At each end of a press brake's ram, a linear scale reads the height. This arm carries the ram's movement to the scale's reading head through a short upright rod. With the narrowest die, 0.14 mm of height is one degree of bend, so the arm must not give.

Zero is the ram's back face, midway between two M6 threads that lie 96 mm apart in height.

- Rod: its M5 stud, 8 long, enters from the outboard side, 146.9 behind zero and at mid-height. Its seating face is 7.5 outboard of the M6 threads.
- Reading head: it moves with the ram, 138.9 to 154.9 behind zero, and its underside is 52 up.
- Scale housing: fixed, from 155.9 behind zero. The arm runs up and down in front of it over 260 mm.

The same piece should serve left and right. We fit two to a machine and build 150 machines a year.

Stiffness in height is what counts here, so the arm is a plate set on edge. It is laser-cut from 15 mm S235, then drilled and tapped in a jig.

The web is 64 tall. For every 10 N of drag at the rod it bends 10 x 146.9³ / (3 x 210,000 x 15 x 64³ / 12) = 0.0002 mm, which is nothing beside 0.14.

The foot is 116 tall, to take both M6 screws at 96 apart. The web could not keep that height: its top would stand 58 up and run into the reading head at 52. At 64 tall it stays 20 below the head.

The tip ends 152.9 behind the ram, 3 short of the scale housing. The M5 thread goes right through the plate, and the plate is alike on both sides of the screw line. The rod can thus enter from either face, and one piece fits both ends of the ram.

CAD program (FreeCAD, mm):

```python
"""Scale link, drawn in its place at the ram's right end: x points outboard, y to the back, z up.
The ram's back face lies at y = 35, and the middle between the M6 screws at x = 1413.5, z = 1470."""

import FreeCAD as App
import Part
from FreeCAD import Vector

X, Y = Vector(1, 0, 0), Vector(0, 1, 0)
SIDES = (-1, 1)  # lower and upper half of the outline


def about(middle, width):
    return middle - width / 2, middle + width / 2


CLEAR = {4: 4.5, 5: 5.5, 6: 6.6, 8: 9, 10: 11, 12: 13.5, 16: 17.5, 20: 22, 24: 26, 30: 33}

PLATE = 70  # ram and bed
FACE = PLATE / 2
SCALE_Y = 205
SCALE_HEAD_Z = 1550
LINK_X = (1406, 1421)
LINK_FOOT = 15
SCALE_ROD, BALL_STUD, SCALE_HEAD_Y = 80, (5, 8), SCALE_Y - 23.1  # a plumb rod with two ball joints moves the head along its scale and leaves it free across; its studs: thread, length
LINK_Z = SCALE_HEAD_Z - SCALE_ROD
LINK_THREAD = Vector(LINK_X[1], SCALE_HEAD_Y, LINK_Z)
LINK_SCREWS = [Vector(sum(LINK_X) / 2, FACE + LINK_FOOT, z) for z in about(LINK_Z, 96)]

half = [(FACE, 58), (FACE + LINK_FOOT, 58), (FACE + LINK_FOOT, 32), (SCALE_HEAD_Y + 6, 32)]
corners = [Vector(LINK_X[0], y, LINK_Z + s * z) for s in SIDES for y, z in half[::s]]
width = LINK_X[1] - LINK_X[0]
link = Part.Face(Part.makePolygon(corners + corners[:1])).extrude(X * width)

# round the arm's four corners, at its root and at its end
rounded = [e for e in link.Edges
           if abs(e.CenterOfMass.x - sum(LINK_X) / 2) < 0.01
           and abs(abs(e.CenterOfMass.z - LINK_Z) - 32) < 0.01]
link = link.makeFillet(5, rounded)

holes = [Part.makeCylinder(CLEAR[6] / 2, LINK_FOOT, p, -Y) for p in LINK_SCREWS]
holes.append(Part.makeCylinder(BALL_STUD[0] / 2, width, LINK_THREAD, -X))
link = link.cut(holes)

result = link
Part.show(result)
```
